- Melts plastic granules of up to 5 mm in a printer's extruder and pushes the melt to the nozzle.
- Datum: underside of the thrust collar, on the vertical axis.
- Below: an 18 mm bore, 161 mm deep. It guides the screw from 0.5 mm down. Granules enter through a side window from 8.5 to 47.5 mm down. Heaters cover 89.5 to 129.5 mm (360 °C) and 131.5 to 171.5 mm (420 °C).
- Above: collar and thrust bearing with 12 mm bores, up to 11.5 mm. Then a drive sleeve with a hexagon 10 mm across flats, from 16.5 mm up; free height ends at 26.5 mm.
- It must draw out downward, leaving bearing and sleeve in place.
- 9 N m in use, 18 N m at stall, 60 rpm; melt pressure 100 bar.
- 300 a year.

The largest granule sets the channel and the torque checks what is left. A feed channel 5.5 mm deep leaves a 7 mm core. At 9 N m that core sees 16 × 9,000 / (π × 7³) = 134 N/mm², and 267 at stall. Hardened 42CrMo4 carries that. The screw is turned, hardened and straightened, then ground on flight and shank.

The flight is 17.85 mm across, with a 16 mm lead, and 141 mm long. The core stays thin until 119.5 mm down, well inside the upper heater, so granules soften before they are squeezed. It then swells to 14.4 mm, which leaves 1.8 mm of channel and compresses about 2.4 to 1.

Above the window a plain journal runs in the bore. Its shoulder pushes on the collar with 10 × 254 = 2.5 kN. The shank is 11.98 mm and ends in a hexagon 9.9 mm across flats. The corners stay within the shank, so everything slips down through the bearing.

The part in CadQuery (millimetres):

```python
"""Screw. A right-hand compression screw of 2.4 : 1 by volume; its feed channel, 5.5 deep, takes granules of 5 mm.

Its hexagon passes through the thrust bearing, so that it can be drawn downward with the barrel.
Zero is the nozzle's tip, with Z up; the underside of the thrust collar is at COLLAR_Z, 189.5."""

import math
import cadquery as cq

HOUSING_Z = 186
LINER_FLANGE = (30, 3)
COLLAR_Z = HOUSING_Z + LINER_FLANGE[1] + 0.5
BORE = 18
SCREW_D = 17.85
SHANK_D = 12
LEAD, FLIGHT_W, FEED_D, METER_D, TIP_D = 16, 2.5, 7, 14.4, 1.2
FLIGHT_TOP, FEED_END, METER_START, FLIGHT_END, SCREW_TIP, SHANK_TOP = 173, 70, 44, 32, 28.5, 215.5
SHANK_FIT = 11.98
SHANK_LEAD = 1.5
RELIEF_W = 8
RELIEF_R = 2
DRIVE_Z = 205
DRIVE_FIT = 9.9


def screw_root():
    """The core of the screw as (radius, z), from the feed end down; it swells only where the barrel is hot."""
    return [(FEED_D / 2, FLIGHT_TOP + RELIEF_W), (FEED_D / 2, FEED_END), (METER_D / 2, METER_START), (METER_D / 2, FLIGHT_END)]


def drive_hexagon():
    r = DRIVE_FIT / 2 / math.cos(math.radians(30))
    angles = [math.radians(30 + 60 * i) for i in range(6)]
    return [(r * math.cos(a), r * math.sin(a)) for a in angles]


shank = SHANK_FIT / 2
turns = math.ceil((FLIGHT_TOP - FLIGHT_END) / LEAD) + 1
flight = cq.Workplane("XY")
for k in range(turns):
    z = FLIGHT_TOP + LEAD / 2 - (k + 1) * LEAD
    helix = cq.Wire.makeHelix(LEAD, LEAD, BORE / 2, center=cq.Vector(0, 0, z))
    turn = (
        cq.Workplane("XZ")
        .moveTo(FEED_D / 2 - 0.5, z)
        .rect((SCREW_D - FEED_D) / 2 + 0.5, FLIGHT_W, centered=(False, True))
        .sweep(helix, isFrenet=True, clean=False)
    )
    flight = flight.union(turn, clean=False)
flight = flight.intersect(
    cq.Workplane("XY", origin=(0, 0, FLIGHT_END))
    .box(2 * BORE, 2 * BORE, FLIGHT_TOP - FLIGHT_END, centered=(True, True, False)),
    clean=False,
)

top = [(0, SHANK_TOP), (shank - SHANK_LEAD, SHANK_TOP), (shank, SHANK_TOP - SHANK_LEAD), (shank, COLLAR_Z), (SCREW_D / 2, COLLAR_Z),
       (SCREW_D / 2, FLIGHT_TOP + RELIEF_W)]
relief_z = FLIGHT_TOP + RELIEF_W
core = (
    cq.Workplane("XZ")
    .polyline([*top, *screw_root(), (TIP_D / 2, SCREW_TIP), (0, SCREW_TIP)])
    .close()
    .revolve(360, (0, 0, 0), (0, 1, 0))
    .edges(cq.selectors.BoxSelector((-FEED_D, -FEED_D, relief_z - 1), (FEED_D, FEED_D, relief_z + 1), boundingbox=True))
    .fillet(RELIEF_R)
)
drive = (
    cq.Workplane("XY", origin=(0, 0, DRIVE_Z))
    .circle(SHANK_D)
    .polyline(drive_hexagon())
    .close()
    .extrude(SHANK_TOP - DRIVE_Z)
)

result = core.cut(drive).union(flight, clean=False)
```
